Background: a drone's V-tail is built round a carbon tube. This part is the rear half of the hub that joins the two. y is measured behind the nose.
- Tube: 16 mm outside, ends at y 951, glued in.
- Front half of the hub: 30 mm across, meets this part at y 878.
- Tail cone: 30 mm across, starts at y 960, with a mouth 18.1 mm wide.
- Two panels, 35° above level, start 30 mm from the tube's axis. Their given section there runs from y 821 to 960, but the fixed panel ends at y 919. The rest is its rudder, which starts 31 mm from the tube's axis and swings 35° each way.
- A 4 mm spar for each panel starts 5 mm from the tube's axis, leaves the tube near y 895 and reaches the panel's root at y 899.
- A servo at each panel's root reaches back to y 885.
- Each panel lifts up to 4 N, 105 mm outside its root.
- On landing the tail may rock down onto the ground with up to 27 N; keep the hub at least 10 mm off it.
- Weight this far aft upsets the balance. 100 a year.

A carbon spar brings in each panel's moment, 4 × 105 = 420 N mm at the root. It ends just inside the tube's wall, so the hub has to take that moment over and pass it to the tube. Each spar gets a 4.3 mm bore through a stub of the panel's own section. Where the stub meets the hub, 15 mm further in, the moment is 4 × 120 = 480 N mm. The 34 mm of stub from the servo's notch to y 919, counted as only 8 mm thick, have 34 × 8² / 6 = 363 mm³ and see about 1.3 MPa, which is little even for foamed PLA.

The panel is glued to the same 34 mm. Behind y 919 the stub only carries the section on beside the rudder, 1 mm away; keep glue off it there, or the rudder jams.

Low weight so far aft points to foaming PLA. Between the 16.2 mm tube bore and the 30 mm outside, three curved cells run the whole length and leave walls of about 1 mm. They stop short of the places where the stubs join, and those stay solid; above the skid, a web about 1.3 mm thick is left between two cells.

The skid is a curved fin 5 mm wide, about 16 mm deep below the hub, and it meets the ground first. A hollow spigot, 17.9 mm across and 3 mm long, centres the cone. The stubs are notched for the servos' rear ends. The part prints standing on its flat front seam.

The model, in CadQuery:

```python
"""Tail hub rear."""

import math
import cadquery as cq

FAR = 1100
SLIDE_FIT = 0.3
GLUE_FIT = 0.2
END_ROOM = 0.4  # at each end of a sawn tube
TAIL_FOIL = ((0.023, 0.04, 0.06, 0.05, 0.038), (-0.023, -0.04, -0.06, -0.05, -0.038))
TRAILING_EDGE = 1.0
SERVO_L = 22.8
SERVO_AXIS = 6.1
SERVO_UP = 6.8
SERVO_DOWN = 15.9
EAR_SPAN = 32.3
EAR_T = 2.5
SERVO_MID = SERVO_AXIS - SERVO_L / 2
ARM_T = 1.5
ARM_TOP = 15
ARM_MID = ARM_TOP - ARM_T / 2
TUBE_D = 16
TAIL_Z = -7
DIHEDRAL = 35
TAIL_STUB = 30
TAIL_END = 260
TAIL_ROOT_CHORD, TAIL_END_CHORD = (809, 956), (910, 989)
HUB_D, HUB_Y = 30, (781, 878, 960)  # end of the taper, seam, cone
SKID = [(879, -13), (895, -20), (912, -28.5), (927, -31.5), (941, -30), (949, -22), (958, -13)]
SKID_W = 5
SPIGOT_D, SPIGOT_L = 17.9, 3  # for the tail cone
TAIL_SPAR_D, TAIL_SPAR = 4, (-20, -37, 255)  # ahead of the hinge, start, length
RUDDER_AT = (38, 921, 0)
RUDDER_SWEEP = 10
RUDDER_LINK = 56
RUDDER_HINGE = cq.Location(RUDDER_AT, (0, 0, 1), RUDDER_SWEEP)
PANELS = [cq.Location((0, 0, TAIL_Z), (0, 1, 0), angle) for angle in (-DIHEDRAL, DIHEDRAL - 180)]


def outline(x):
    """The tail's foil at x along the panel."""
    front, back = (a + (b - a) * x / TAIL_END for a, b in zip(TAIL_ROOT_CHORD, TAIL_END_CHORD))
    chord = back - front
    ys = [front + chord * i * (i - 1) / 30 for i in range(7)]
    upper, lower = (
        [cq.Vector(x, y, z) for y, z in zip(ys, (0, *(h * chord for h in side), edge))]
        for side, edge in zip(TAIL_FOIL, (TRAILING_EDGE / 2, -TRAILING_EDGE / 2))
    )
    return cq.Wire.assembleEdges([
        cq.Edge.makeBezier(upper),
        cq.Edge.makeLine(upper[-1], lower[-1]),
        cq.Edge.makeBezier(lower[::-1]),
    ])


def tail_servo_window(grow=GLUE_FIT / 2):
    """Room for the servo's case and ears, in the hinge's frame."""
    servo = cq.Workplane(cq.Plane((-ARM_MID, -RUDDER_LINK, 0), xDir=(0, -1, 0), normal=(1, 0, 0)))
    case = (
        servo.workplane(offset=-SERVO_DOWN - grow)
        .moveTo(SERVO_MID, 0)
        .rect(SERVO_L + 2 * grow, 18)
        .extrude(SERVO_DOWN + SERVO_UP + 2 * grow + 0.2)
    )
    ears = (
        servo.workplane(offset=-3 * grow - 3)
        .moveTo(SERVO_MID, 0)
        .rect(EAR_SPAN + 2 * grow + 0.4, 18)
        .extrude(EAR_T + 4 * grow + 3.2)
    )
    return case.union(ears)


def tail_spar_bore():
    y, x, length = TAIL_SPAR
    return (
        cq.Workplane("YZ", origin=(x - 0.25, y, 0))
        .circle((TAIL_SPAR_D + SLIDE_FIT) / 2)
        .extrude(length + 0.25 + END_ROOM)
    )


def polar(r, angle):
    return r * math.cos(math.radians(angle)), r * math.sin(math.radians(angle))


taper, seam, back = HUB_Y
rear = cq.Workplane("XZ", origin=(0, back, TAIL_Z))

hub = rear.circle(HUB_D / 2).extrude(back - taper)
skid = (
    cq.Workplane("YZ", origin=(0, 0, TAIL_Z))
    .moveTo(*SKID[0])
    .spline(SKID[1:], includeCurrent=True)
    .close()
    .extrude(SKID_W / 2, both=True)
)
hub = hub.union(skid)

stub = cq.Solid.makeLoft([outline(TUBE_D / 2), outline(TAIL_STUB)], True)
for at in PANELS:
    hub = hub.union(cq.Workplane(obj=stub.moved(at)))

hub = hub.union(rear.circle(SPIGOT_D / 2).extrude(-SPIGOT_L))
hub = hub.cut(
    cq.Workplane("XZ", origin=(0, taper - 10, TAIL_Z)).circle((TUBE_D + GLUE_FIT) / 2).extrude(-FAR)
)

# lightening cells
inner, outer = (HUB_D + TUBE_D) / 4 - 2.5, (HUB_D + TUBE_D) / 4 + 2.5
for start, arc in ((78, 24), (192, 62), (286, 62)):
    middle, end = start + arc / 2, start + arc
    cell = (
        cq.Workplane("XZ", origin=(0, back, TAIL_Z))
        .moveTo(*polar(outer, start))
        .threePointArc(polar(outer, middle), polar(outer, end))
        .tangentArcPoint(polar(inner, end), relative=False)
        .threePointArc(polar(inner, middle), polar(inner, start))
        .tangentArcPoint(polar(outer, start), relative=False)
        .close()
        .extrude(back - taper)
    )
    hub = hub.cut(cell)

window = tail_servo_window(SLIDE_FIT / 2).val()
spar_bore = tail_spar_bore().val()
for at in PANELS:
    hub = hub.cut(cq.Workplane(obj=window.moved(at * RUDDER_HINGE)))
    hub = hub.cut(cq.Workplane(obj=spar_bore.moved(at * RUDDER_HINGE)))

# only what lies behind the seam
result = hub.cut(cq.Workplane("XZ", origin=(0, seam, 0)).rect(FAR, FAR).extrude(FAR))
```
